This piece joins one upright side of a portal to the tilted head that carries a robot arm. A mirrored piece does the same on the other side.

Datum: the middle of the upright's top edge, with lengths positive toward the carton exit.
- The upright is a channel 390 mm wide and 70 mm deep, flanges inward, cut level at the top.
- From there the piece leans inward by 30 degrees.
- The head's underside rises at 25 degrees toward the exit. It is 185 mm above the datum at -185 mm, and 303 mm above it at +69 mm, where the head turns down square to itself.
- Load: half of a 95 kg arm with its payload, and half of a 700 N m overturning moment that reverses as the arm moves.
- Wet hall, hands nearby.
- 20 a year.

Two planes at different angles meet here, so the outline does the fitting: level at the foot, cut at the head's slope on top, and falling square to the head at the back. I cut it from 5 mm stainless 304 by laser and fold two flanges inward.

The flange at the end away from the exit is 70 mm deep, to carry on the upright's own flange. Its lower end is cut back by the tangent of 30 degrees, so it lands level on the channel. Cut at that slant it reaches about 10 mm further in than the channel's own flange, and that last bit rests on nothing. The back flange is 50 mm deep and runs along 85% of the sloping edge. Together they stop the leaning sheet from buckling sideways.

Two windows with 7 to 9 mm corner radii go through the sheet. Beside the larger one, two ribs about 60 mm wide remain, some 270 mm apart. Half the moment, 350 N m, puts about 1.3 kN into each, which is under 10 MPa.

CAD program (CadQuery, mm):

```python
"""Front cheek, drawn with its sheet lying flat: x points to the carton exit, y up the slope from the middle of the upright's top edge, and z outward from the sheet's inner face.
MOUNT_Z, PORTAL_BEND and head_underside are heights above the floor."""

import math
import cadquery as cq


def cos(degrees):
    return math.cos(math.radians(degrees))


def tan(degrees):
    return math.tan(math.radians(degrees))


def fold(a, b, t, leg):
    """A flange folded down at 90 degrees from a sheet that lies on z = 0, along its edge a to b, with the sheet on the left.
    leg is the flat beyond the bend: a length, or corners (along the edge, out from the bend)."""
    r, length = t, math.dist(a, b)
    along = cq.Vector(b[0] - a[0], b[1] - a[1], 0).normalized()
    out = along.cross(cq.Vector(0, 0, 1))
    start = cq.Vector(a[0], a[1], 0)
    bend = (
        cq.Workplane(cq.Plane(start, out, along))
        .moveTo(0, 0)
        .lineTo(0, -t)
        .threePointArc(((r + t) * cos(45), r - (r + t) * cos(45)), (r + t, r))
        .lineTo(r, r)
        .threePointArc((r * cos(45), r - r * cos(45)), (0, 0))
        .close()
        .extrude(length)
    )
    corners = leg if isinstance(leg, list) else [(0, 0), (length, 0), (length, leg), (0, leg)]
    outer = start + out * (r + t) + cq.Vector(0, 0, -r)
    flat = cq.Workplane(cq.Plane(outer, along, out * -1)).polyline(corners).close().extrude(t)
    return bend.union(flat)


TILT = 25  # the mount leans toward the carton
MOUNT_X, MOUNT_Z = -74, 1712
PORTAL_W = 390
PORTAL_D = 70
PORTAL_T = 5
PORTAL_BEND = 1470
LEAN = 30
HEAD_BACK = 165
CHEEK_BACK_D = 50
WINDOWS = [[(34, 270, 9), (-140, 163, 9), (94, 125, 9)], [(-133, 109, 8), (-133, 61, 8), (8, 61, 7), (8, 78, 7)]]


def head_underside(x):
    return MOUNT_Z - PORTAL_T / cos(TILT) + (x - MOUNT_X) * tan(TILT)


def top(x):
    return x, (head_underside(x) - PORTAL_BEND) / cos(LEAN)


def on_back(share):
    return heel[0] + (corner - heel[0]) * share, heel[1] + (top(corner)[1] - heel[1]) * share


t, left = PORTAL_T, 2 * PORTAL_T - PORTAL_W / 2
corner = MOUNT_X + (HEAD_BACK - 2 * t + t * tan(TILT)) * cos(TILT)
heel = (PORTAL_W / 2 - t, top(corner)[1] - (PORTAL_W / 2 - t - corner) / tan(TILT) / cos(LEAN))
leg, low, high = PORTAL_D - 2 * t, t * tan(LEAN), top(left)[1] - 7

cheek = cq.Workplane("XY").polyline([(left, 0), (heel[0], 0), heel, top(corner), top(left)]).close().extrude(t)
for window in WINDOWS:
    opening = cq.Workplane("XY").polyline([p[:2] for p in window]).close().extrude(t)
    for x, y, r in window:
        opening = opening.edges(cq.selectors.NearestToPointSelector((x, y, t / 2))).fillet(r)
    cheek = cheek.cut(opening)
cheek = cheek.union(
    fold((left, high), (left, low), t, [(0, 0), (high - low, 0), (high - low - leg * tan(LEAN), leg), (leg * tan(LEAN), leg)])
)
cheek = cheek.union(fold(on_back(0.12), on_back(0.97), t, CHEEK_BACK_D - 2 * t))

result = cheek
```
